- Compound gear, first after the motor in a small servo: 4.8:1 in, 4.625:1 out.
- Datum: wheel underside on the axis, z up, mm.
- Runs free on a fixed hardened pin, Ø1.5, entering from below.
- Driven by a brass pinion: 10 teeth, module 0.3, 20°, shift +0.4, tip Ø3.84, 8.7 away, z −0.2 to 1.8.
- Drives a nylon wheel: 37 teeth, module 0.4, 22.5°, tip Ø15.6, 9.1 away on the same side, z 1.3–3.0.
- Thrust face below at z −0.1; another gear above at z 3.3; fixed walls 8 from the axis.
- 2,700 rpm; 0.018 N·m at stall. Greased, −10 to 50 °C.
- Quantity: 100,000 a year.

The ratios give a 48-tooth wheel and an 8-tooth pinion. Both are moulded as one piece in glass-filled PBT, which differs from the nylon wheel it drives and hardly swells in damp air.

The tooth force on the wheel is only 18 / 7.2 = 2.5 N, so a 1 mm face is enough and leaves 0.3 mm to the next wheel. The pinion runs on up to z 3.1, so it covers its mate's full width and keeps 0.2 mm to the gear above.

Eight teeth make a small pinion. Positive profile shift thickens them at the root, and the gaps are fully round. About 0.45 mm remains between root and bore.

The bore is 1.54 mm. With a moulding tolerance of ±0.033 mm, the smallest still turns on the pin. A lead-in at the wheel's end guides it on.

The model, in build123d:

```python
"""First gear. Lowest on the centre pin: the motor drives its wheel"""

from math import acos, cos, pi, radians, sin, tan
from build123d import *

LEAD_IN = 0.3
BOARD_T = 0.8
BOARD_Z = 3.15
MOTOR_L = 18
MOTOR_GAP = 0.15
BOARD_TOP = BOARD_Z + BOARD_T
MOTOR_Z = BOARD_TOP + MOTOR_GAP + MOTOR_L
STAGES = [
    (0.3, 10, 48, 20, 0.4, 3.84, 14.76, 0.09),
    (0.4, 8, 37, 22.5, 0.4, 4.28, 15.6, 0.07),
    (0.45, 9, 31, 25, 0.35, 5.18, 14.88, 0.05),
    (0.6, 9, 26, 22.5, 0.35, 6.95, 17, 0.05),
]
MOTOR_CENTRES, PIN_CENTRES, OUTPUT_CENTRES = 8.7, 9.1, 10.8  # from the centre pin
PINION_FOOT, WHEEL_FOOT = 0.25, 0.1  # in modules: how far the mate's tips reach into the round root
CENTRES = [MOTOR_CENTRES, PIN_CENTRES, PIN_CENTRES, OUTPUT_CENTRES]
RATIOS = [wheel / pinion for _, pinion, wheel, *_ in STAGES]  # 221 : 1 in all
GEAR_BORE = 1.54
END_PLAY, TOP_PLAY = 0.1, 0.2  # under and over the gears
THRUST_H, WHEEL_GAP = 0.2, 0.3  # the boss under gear 1, and the gap between wheels
WHEEL_T = [1, 1.7, 3.3, 5.7]
DECK_T = 1
DECK_Z = MOTOR_Z + DECK_T
GEAR1_Z = DECK_Z + THRUST_H + END_PLAY
GEAR2_Z = GEAR1_Z + WHEEL_T[0] + WHEEL_GAP
GEAR3_Z = OUTPUT_Z = GEAR2_Z + WHEEL_T[1] + WHEEL_GAP
UP = (Align.CENTER, Align.CENTER, Align.MIN)


def polar(radius, angle):
    return radius * cos(angle), radius * sin(angle)


def involute(base_r, radius):
    """The angle through which an involute has turned at this radius."""
    roll = acos(min(base_r / radius, 1))
    return tan(roll) - roll


def gear_outline(teeth, base_r, half_base, foot_r, tip_r, tooth_at):
    """Involute teeth, 2 x half_base radians thick on the base circle; below foot_r one round joins flank to flank. One tooth points to tooth_at degrees."""
    step = 2 * pi / teeth
    flank = [(r, half_base - involute(base_r, r)) for r in (foot_r + (tip_r - foot_r) * (k / 6) ** 1.5 for k in range(7))]
    half_gap = step / 2 - flank[0][1]
    lean = half_gap + acos(min(base_r / foot_r, 1))
    root_r = foot_r * (cos(half_gap) - sin(half_gap) * (1 - sin(lean)) / cos(lean))
    with BuildSketch() as outline:
        with BuildLine():
            for tooth in range(teeth):
                middle = radians(tooth_at) + tooth * step
                rise = [polar(r, middle - half) for r, half in flank]
                fall = [polar(r, middle + half) for r, half in reversed(flank)]
                Spline(rise)
                ThreePointArc(rise[-1], polar(tip_r, middle), fall[0])
                Spline(fall)
                ThreePointArc(fall[-1], polar(root_r, middle + step / 2), polar(foot_r, middle + step / 2 + half_gap))
        make_face()
    return outline.sketch


def pinion_base(stage):
    """The pinion's base radius, and half the angle of a tooth there."""
    module, teeth, _, angle, shift, *_ = STAGES[stage]
    alpha = radians(angle)
    return module * teeth / 2 * cos(alpha), (pi / 2 + 2 * shift * tan(alpha)) / teeth + tan(alpha) - alpha


def pinion_outline(stage, toward):
    """A tooth faces the wheel."""
    module, teeth, *_, tip_d, wheel_d, _ = STAGES[stage]
    return gear_outline(teeth, *pinion_base(stage), CENTRES[stage] - wheel_d / 2 + PINION_FOOT * module, tip_d / 2, toward)


def wheel_outline(stage, toward):
    """A gap faces the pinion. The teeth fill the pinion's gaps, less the backlash."""
    module, _, teeth, *_, pinion_d, tip_d, backlash = STAGES[stage]
    (pinion_r, pinion_half), ratio = pinion_base(stage), RATIOS[stage]
    base_r, pitch_r = pinion_r * ratio, CENTRES[stage] * ratio / (ratio + 1)
    half_base = pi / teeth + involute(base_r, pitch_r) * (1 + 1 / ratio) - pinion_half / ratio - backlash / (2 * pitch_r)
    return gear_outline(teeth, base_r, half_base, CENTRES[stage] - pinion_d / 2 + WHEEL_FOOT * module, tip_d / 2, toward + 180 / teeth)


def gear_bore(start, end):
    """With a lead-in at its start, where the pin enters"""
    with BuildPart() as bore:
        with Locations((0, 0, start)):
            Cylinder(GEAR_BORE / 2, end - start, align=UP)
            Cone(GEAR_BORE / 2 + LEAD_IN, GEAR_BORE / 2, LEAD_IN, align=UP)
    return bore.part


height = GEAR3_Z - TOP_PLAY - GEAR1_Z
with BuildPart() as gear:
    extrude(wheel_outline(0, 180), amount=WHEEL_T[0])
    extrude(pinion_outline(1, 180), amount=height)
    add(gear_bore(0, height), mode=Mode.SUBTRACT)

result = gear.part
```
